The coil has 18 turns and carries 72 A continuously, 80 A at most, at 50 to 60 Hz. Ohmic loss at 80 A and 115 °C may be 20 W. We need 30,000 a year.

It goes on a plastic former with 81.4 mm between flanges; measure from the former's axis and mid-height. The winding surface lies 19 mm out at the sides, 20.4 mm at the back and 21.2 mm at the front, with 8 mm corner radii. At the sides the turns must stay within 30 mm of the axis, because the next coil is close.

Both ends finish at the front with their lower edges 34.7 mm below mid-height, each flat against a 20 mm wide copper bar. The start touches a bar face 20.95 mm from the axis, and the finish one at 29.97 mm. Below the ends, the room belongs to the terminals. Turns must not rub under short-circuit forces.

Both ends must be low, so the coil needs an even number of layers: nine turns up and nine down. I choose soft enamelled copper, 7 x 4 mm with 1 mm corners. Round wire of the same 27.1 mm² would be 5.9 mm thick, and two layers would reach 30.8 mm at the sides. This wire reaches 27.5 mm.

The length is 3.12 m. At 115 °C that is 2.72 mΩ, or 17.4 W at 80 A.

A winding machine lays the wire on its flat. Round the 8 mm corners its outer face stretches by about 20%. The lead is 7.35 mm, which leaves room for the 7.16 mm over the enamel. The wire rises 2.45 mm in each of three corners and stays level in the fourth, so every straight is level and the ends lie square on their bars. Layer paper goes between the layers, and impregnating resin later locks the turns.

The model, in FreeCAD:

```python
"""Winding. Up the tube and down again; both ends lie low on the -x side."""

import FreeCAD as App
import Part
from FreeCAD import Vector

TAB_T = 2.5
TAB_BEND = 2.5
TAPE_T = 0.25
ROOT_T = 1
PAPER_T = 0.1
COIL_H = 81.4
TUBE_REAR, TUBE_Y, TUBE_R = 20.4, 38, 8  # the former of the turns
POCKET_X = 18.2
WIRE_W, WIRE_T, WIRE_R, ENAMEL = 7, 4, 1, 0.08
LAYER_TURNS, LEAD = 9, 7.35  # the lead takes the widest wire over its enamel, with 0.1 to spare
RISE = LEAD / 3  # in each of three corners; the fourth is level
LAYER = WIRE_T + 2 * (ENAMEL + PAPER_T)
INNER_R = TUBE_R + ENAMEL + WIRE_T / 2
OUTER_R = INNER_R + LAYER
BARE = TAPE_T + ENAMEL  # each stripped end lies so much nearer to its leg than the turns do
REAR_C, SIDE_C, FRONT_C = TUBE_REAR - TUBE_R, TUBE_Y / 2 - TUBE_R, POCKET_X + TAB_T + 2 * TAPE_T - TUBE_R  # centres of the corners
START_X = FRONT_C + INNER_R - BARE
TAB_Z = COIL_H / 2 - ROOT_T - TAB_T / 2
WIRE_Z = TAB_T / 2 + TAB_BEND - TAB_Z  # lower edge of both ends
SEW_TOL = 1e-3
Z_AXIS = Vector(0, 0, 1)


def wire_path():
    """Each straight with the corner after it, as [length, radius, rise]; the last straight has no corner."""
    front, side = 2 * SIDE_C, FRONT_C + REAR_C
    turn = list(zip((front, side, front, side), (0, RISE, RISE, RISE)))
    inner = [[length, INNER_R, rise] for length, rise in turn * LAYER_TURNS]
    outer = [[length, OUTER_R, -rise] for length, rise in turn * LAYER_TURNS]
    outer[1][0] -= LAYER  # after the level corner that crosses over to the outer layer
    inner[1][0] -= BARE
    outer[-1][0] += BARE
    return inner + outer + [[front, 0, 0]]


def wire_section(x=0):
    u, v = WIRE_T / 2 - WIRE_R, WIRE_W / 2 - WIRE_R
    centres = [Vector(u, v, 0), Vector(-u, v, 0), Vector(-u, -v, 0), Vector(u, -v, 0)]
    starts = [Vector(WIRE_R, 0, 0), Vector(0, WIRE_R, 0), Vector(-WIRE_R, 0, 0), Vector(0, -WIRE_R, 0)]
    edges = []
    for i in range(4):
        j = (i + 1) % 4
        edges.append(Part.makeCircle(WIRE_R, centres[i], Z_AXIS, 90 * i, 90 * i + 90))
        edges.append(Part.makeLine(centres[i] + starts[j], centres[j] + starts[j]))
    section = Part.Wire(edges)
    section.rotate(Vector(0, 0, 0), Vector(1, 0, 0), 90)
    section.translate(Vector(x, 0, 0))
    return section


def fine_helix(pitch, height, radius, fineness=1000):
    """The curve is approximated to a fixed tolerance, so it is drawn large and scaled down."""
    helix = Part.makeHelix(pitch * fineness, height * fineness, radius * fineness)
    helix.scale(1 / fineness)
    return helix


def wire_corner(radius, rise):
    """Skin of a corner, open at both ends."""
    if rise:
        corner = fine_helix(4 * RISE, RISE, radius).makePipeShell([wire_section(radius)], False, True)
    else:
        corner = wire_section(radius).revolve(Vector(0, 0, 0), Z_AXIS, 90)
    if rise < 0:
        corner = corner.mirror(Vector(0, 0, 0), Z_AXIS)
    return corner


def wire_straight(length):
    """Skin of a straight, open at both ends."""
    return wire_section().extrude(Vector(0, length, 0))


def moved(shape, place):
    shape.Placement = place * shape.Placement
    return shape


place = App.Placement(Vector(-START_X, SIDE_C, WIRE_Z + WIRE_W / 2), App.Rotation(Z_AXIS, 180))
lengths = [moved(Part.Face(wire_section()), place)]
for length, radius, rise in wire_path():
    lengths.append(moved(wire_straight(length), place))
    place = place * App.Placement(Vector(-radius, length, 0), App.Rotation())
    if radius:
        lengths.append(moved(wire_corner(radius, rise), place))
        place = place * App.Placement(Vector(0, 0, 0), App.Rotation(Z_AXIS, 90))
        place = place * App.Placement(Vector(radius, 0, rise), App.Rotation())
lengths.append(moved(Part.Face(wire_section()), place))

skin = Part.Compound(lengths)
skin.fixTolerance(SEW_TOL)  # the shell is sewn to the tolerance of its faces
result = Part.Solid(Part.Shell(skin.Faces)).removeSplitter()
Part.show(result)
```
